Cabinet air is blown down in front of an evaporator, on the side away from the rear panel, and must cross all three of its tube rows to reach the outlet slots. The coil's fins are open along their top edges, where air could slip in and skip rows. This part closes that way.
- Coil: 423 mm long over its end plates, 66 mm deep, its near face 12 mm from the rear panel's inner face.
- The part is carried by the rear panel, a 1.2 mm steel sheet. Panel and part are pushed on together from behind, over the coil already in place.
- The panel is free for 60 mm above the coil's top.
- Fan pressure: up to 190 Pa from above.
- It must not touch the coil.
- Cold, damp air.
- Quantity: 400 a year.

A simple angle does this: a roof over the fins and a 20 mm lap up the rear panel. The roof reaches 12 + 66 = 78 mm, flush with the coil's far face, and is 423 mm long, flush with its end plates.

It is welded on with its roof 3 mm above the end plates, to let the panel slide on while little air gets through. A fold 1° out moves the edge by 78 × tan 1° = 1.4 mm, the M5 screws of panel and coil have 0.5 mm of play each, and the sag below adds 0.13 mm: the roof can come 2.5 mm lower. With a gap of 0.6 mm it would scrape the coil; 3 mm leaves 0.5 mm for the placing of the welds. The lap then ends 3 + 20 = 23 mm above the coil, well within the panel's free 60 mm. The model shows the part alone, so its place on the panel is noted at the head of the program. The gap is under 1% of the coil's height of 406 mm.

The sheet is 0.8 mm DC01. Fan pressure and its own weight make about 250 Pa, and as a cantilever it sags qL⁴ / 8EI = 0.13 mm at the edge. That is little against a gap of 3 mm.

Steel lets the lap be spot-welded to the panel, without screw holes that would leak. Both are then powder-coated together against the damp. Laser cutting and one fold need no tooling.

CAD program (CadQuery, mm):

```python
"""Evaporator baffle. Spot-welded to the rear panel; it roofs the fins, so that the air passes all three rows.

Y is up, from the roof's underside; Z runs from the panel's inner face out over the coil.
It is welded on with the roof's underside 3 mm above the coil's end plates.
"""

import cadquery as cq

PARTITION_T = 0.8
LAP = 20
OUTLET_GAP = 12
ROW_PITCH = 22
FIN_PITCH = 1.75
FINS = 240
FIN_HALF = FINS * FIN_PITCH / 2
END_PLATE_T = 1.5
ROWS = 3

reach = OUTLET_GAP + ROWS * ROW_PITCH

# an angle of sheet, bent at an inner radius of its thickness
baffle = (
    cq.Workplane("YZ")
    .polyline([
        (0, reach),
        (0, 0),
        (LAP, 0),
        (LAP, PARTITION_T),
        (PARTITION_T, PARTITION_T),
        (PARTITION_T, reach),
    ])
    .close()
    .extrude(FIN_HALF + END_PLATE_T, both=True)
    .edges(cq.selectors.NearestToPointSelector((0, PARTITION_T, PARTITION_T)))
    .fillet(PARTITION_T)
    .edges(cq.selectors.NearestToPointSelector((0, 0, 0)))
    .fillet(2 * PARTITION_T)
)

result = baffle
```
